A small drone is switched on by pressing its roof. The switch sits on a circuit board well below, and this part carries the finger's push down to it.

Heights are in millimetres above the switch's plunger at rest, and all parts share one vertical axis.

- The roof's outer skin is at 18.7, with a 10 mm round hole through it.
- A collar 12.2 mm across surrounds the hole inside the roof. Its lower face is at 16.0.
- The switch trips at 1.6 N and travels 0.25.
- The button must not come out through the roof, and must never hold the switch down by itself.
- At rest its top should be about level with the skin, and a fingertip should find it without looking.
- 100,000 a year.

Two things matter here: the button stays captive, and it rests on the switch with no more than its own weight. A flange 11.6 mm across sits under the collar and can't pass the 10 mm hole. Its top is 15.6 mm above the plunger, so 0.4 mm of free play remains below the collar to absorb moulding and assembly errors.

The cap is 9.6 mm across and tapers by 1° so that it doesn't bind. Its top comes to 18.8 mm, level with the roof to 0.1 mm. Shallow rings, 0.25 mm deep, tell the fingertip where it is.

The long stem is a cross, 3 mm over its arms at the tip. A solid stem would be thicker and could leave a sink mark in the cap. The cross thickens upward for draft, and the cap is hollowed to a 1.3 mm roof. The arms are therefore 1.27 mm thick where they meet the roof, nearly as thick as the roof itself, so the cross as drawn can leave a sink mark too. Before the mould is cut, the arms must be thinned from 0.95 to 0.5 mm at the tip. They then meet the roof at 0.8 mm, about 0.6 of its thickness, which is the usual limit for a rib. It is one injection moulding in ABS.

CAD program (build123d, mm):

```python
"""Power button. Origin at its flange's top. The stem reaches the switch on the main board."""

import math
from build123d import *

MAIN_BOARD, MAIN_AT = (27, 70, 1), (0, 12, 40)
BUTTON_Z = 58.6
BUTTON_D = 9.6
SWITCH_HEIGHT = 2


def tan(degrees):
    return math.tan(math.radians(degrees))


def turned(point, degrees):
    c, s = math.cos(math.radians(degrees)), math.sin(math.radians(degrees))
    return point[0] * c - point[1] * s, point[0] * s + point[1] * c


def corners(points):
    """For each corner of an outline: its point, the ways in and out, its mitre inward, and +1 if it is convex."""
    flat = [Vector(p[0], p[1]) for p in points]
    hand = math.copysign(1, sum(a.cross(b).Z for a, b in zip(flat, flat[1:] + flat[:1])))
    for k, here in enumerate(flat):
        a, b = (here - flat[k - 1]).normalized(), (flat[(k + 1) % len(flat)] - here).normalized()
        yield here, a, b, Vector(-a.Y - b.Y, a.X + b.X) * (hand / (1 + a.dot(b))), math.copysign(1, a.cross(b).Z * hand)


def inset(points, by):
    """The outline moved inward. A third number on a point is that corner's radius."""
    return [(*tuple(here + mitre * by)[:2], *(max(r - by * convex, 0.2) for r in p[2:])) for p, (here, _, _, mitre, convex) in zip(points, corners(points))]


def joined(spans):
    """A closed wire through corners (one point) and arcs (three points), with lines between them."""
    edges = []
    for span, after in zip(spans, spans[1:] + spans[:1]):
        if len(span) == 3:
            edges.append(Edge.make_three_point_arc(*span))
        edges.append(Edge.make_line(span[-1], after[0]))
    return Wire(edges)


def polygon(points, by=0.0):
    """A polygon with rounded corners."""
    points, spans = inset(points, by), []
    for p, (here, a, b, _, _) in zip(points, corners(points)):
        half = math.acos(max(-1, min(1, a.dot(b)))) / 2
        if p[2:]:
            leg = p[2] * math.tan(half)
            spans.append([here - a * leg, here + (b - a).normalized() * (p[2] / math.cos(half) - p[2]), here + b * leg])
        else:
            spans.append([here])
    return joined(spans)


def prism(points, z0, z1, draft=0.0, by=0.0, at=Plane.XY, form=polygon):
    """The outline (moved in by `by`) at z0, extruded to z1 and narrowing on the way by the draft."""
    base = form(points, by).translate((0, 0, z0))
    if draft:
        solid = Solid.make_loft([base, form(points, by + abs(z1 - z0) * tan(draft)).translate((0, 0, z1))], ruled=True)
    else:
        solid = Solid.extrude(Face(base), (0, 0, z1 - z0))
    return solid if at == Plane.XY else solid.transform_shape(at.reverse_transform)


def post(x, y, d, z0, z1, draft=0.0, at=Plane.XY):
    """A round boss or hole of diameter d at z0, narrowing toward z1 by the draft."""
    height = abs(z1 - z0)
    seat = Plane(at.from_local_coords((x, y, z0)), x_dir=at.x_dir, z_dir=at.z_dir * math.copysign(1, z1 - z0))
    return Solid.make_cone(d / 2, d / 2 - height * tan(draft), height, seat) if draft else Solid.make_cylinder(d / 2, height, seat)


def cross(span, width):
    """The outline of a cross, here the stem's."""
    a, b = span / 2, width / 2
    return [turned(p, angle) for angle in (0, 90, 180, 270) for p in ((a, -b), (a, b), (b, b))]


top, foot = 3.2, MAIN_AT[2] + MAIN_BOARD[2] + SWITCH_HEIGHT - BUTTON_Z
with BuildPart() as button:
    add([post(0, 0, BUTTON_D, 0, top, 1), post(0, 0, BUTTON_D + 2, -1, 0)])
    chamfer(button.edges().sort_by(Axis.Z)[-1], 0.3)
    add(post(0, 0, BUTTON_D - 2.2, -1, top - 1.3, 1), mode=Mode.SUBTRACT)
    add(prism(cross(3, 0.95), foot, top - 1, -0.52))
    with BuildSketch(Plane.XY.offset(top)):  # the dished ring round the finger pad
        Circle(3.3)
        Circle(2.7, mode=Mode.SUBTRACT)
        Circle(1.8)  # and the sunk ring and bar in it
        Circle(1.3, mode=Mode.SUBTRACT)
        with Locations((0, 1.3)):
            Rectangle(1.3, 1.6, mode=Mode.SUBTRACT)
        with Locations((0, 1)):
            Rectangle(0.5, 2.2)
    extrude(amount=-0.25, mode=Mode.SUBTRACT)

result = button.part
```
